Each robot has two cast terminal boxes, each shut by a steel plate, and they get hosed down. Something must seal the joint. With two a robot, we need 600 a year.

All sizes are from the middle of the box.

- Box rim: 246 × 146 mm outside, opening 232 × 132 mm, so about 7 mm of wall. Its top face is milled.
- Screw bosses of at least Ø14 stand in the corners at ±111, ±61 mm.
- Plate: 248 × 148 mm with 16 mm corners, held by an M5 screw at each boss.
- A steel ring, Ø8 and 2 mm high, lies round each screw and sets the gap between box and plate.
- Fittings on the plate reach into the box, so its middle must stay open.
- The plate comes off for service.

The steel rings fix the gap at 2 mm, whatever the screws are tightened to. A 3 mm foam sheet is then squeezed by a third, which closes it on the milled rim without bending the plate. Foam of this kind is die-cut in one stroke.

The outline follows the plate, 248 × 148 mm. The opening is 230 × 130 mm, so the frame is 9 mm wide and covers the 7 mm wall with a little to spare on both sides.

In the corners the opening is cut off at 45°, 26 mm back. That leaves a field of foam round each boss, with over 7 mm between the hole and either edge. Only foam with metal under it is squeezed, though, and towards the inside that is the Ø14 boss: (14 - 8.5) / 2 = 2.75 mm. So water that gets to a screw still meets a seal, but a much narrower one than on the rim. The holes are 8.5 mm, so the steel rings drop in. The rings are loose, so the screws are first put through plate, rings and gasket; they then locate the gasket while the plate goes on.

The model, in FreeCAD:

```python
"""Box gasket."""

import math

import FreeCAD as App
import Part
from FreeCAD import Vector


def corners_of(x, y, centre=(0, 0)):
    return [(centre[0] + i * x, centre[1] + j * y) for i, j in ((-1, -1), (1, -1), (1, 1), (-1, 1))]


BOX = (250, 150, 90)
BOX_CORNER = 16
LID_SCREWS = corners_of(BOX[0] / 2 - 14, BOX[1] / 2 - 14)
GASKET, GASKET_RIM, GASKET_CORNER = 3, 10, 26
LID_SPACER = (5.3, 8, 2)  # the lid comes to rest on these, with the foam squeezed by a third


def outline(corners):
    """A face through corners (x, y, size), each rounded to the radius size."""
    points = [Vector(x, y, 0) for x, y, size in corners]
    arcs = []
    for i, point in enumerate(points):
        radius = corners[i][2]
        before = (points[i - 1] - point).normalize()
        after = (points[(i + 1) % len(points)] - point).normalize()
        half = before.getAngle(after) / 2
        setback = radius / math.tan(half)
        inward = (before + after).normalize()
        arcs.append((point + before * setback,
                     point + inward * (radius / math.sin(half) - radius),
                     point + after * setback))
    edges = []
    for i, (start, middle, end) in enumerate(arcs):
        edges.append(Part.Arc(start, middle, end).toShape())
        edges.append(Part.LineSegment(end, arcs[(i + 1) % len(arcs)][0]).toShape())
    return Part.Face(Part.Wire(edges))


def lid_outline(hole):
    lid = outline([(x, y, BOX_CORNER) for x, y in corners_of(BOX[0] / 2 - 1, BOX[1] / 2 - 1)])
    for x, y in LID_SCREWS:
        lid = lid.cut(Part.Face(Part.Wire(Part.makeCircle(hole / 2, Vector(x, y, 0)))))
    return lid


GASKET_HOLE = LID_SPACER[1] + 0.5


def gasket_window():
    x, y = BOX[0] / 2 - GASKET_RIM, BOX[1] / 2 - GASKET_RIM
    return [(i * a, j * b, 4) for i, j in ((1, 1), (-1, 1), (-1, -1), (1, -1)) for a, b in ((x, y - GASKET_CORNER), (x - GASKET_CORNER, y))[::i * j]]


gasket = lid_outline(GASKET_HOLE).cut(outline(gasket_window())).extrude(Vector(0, 0, GASKET))

result = gasket
Part.show(result)
```
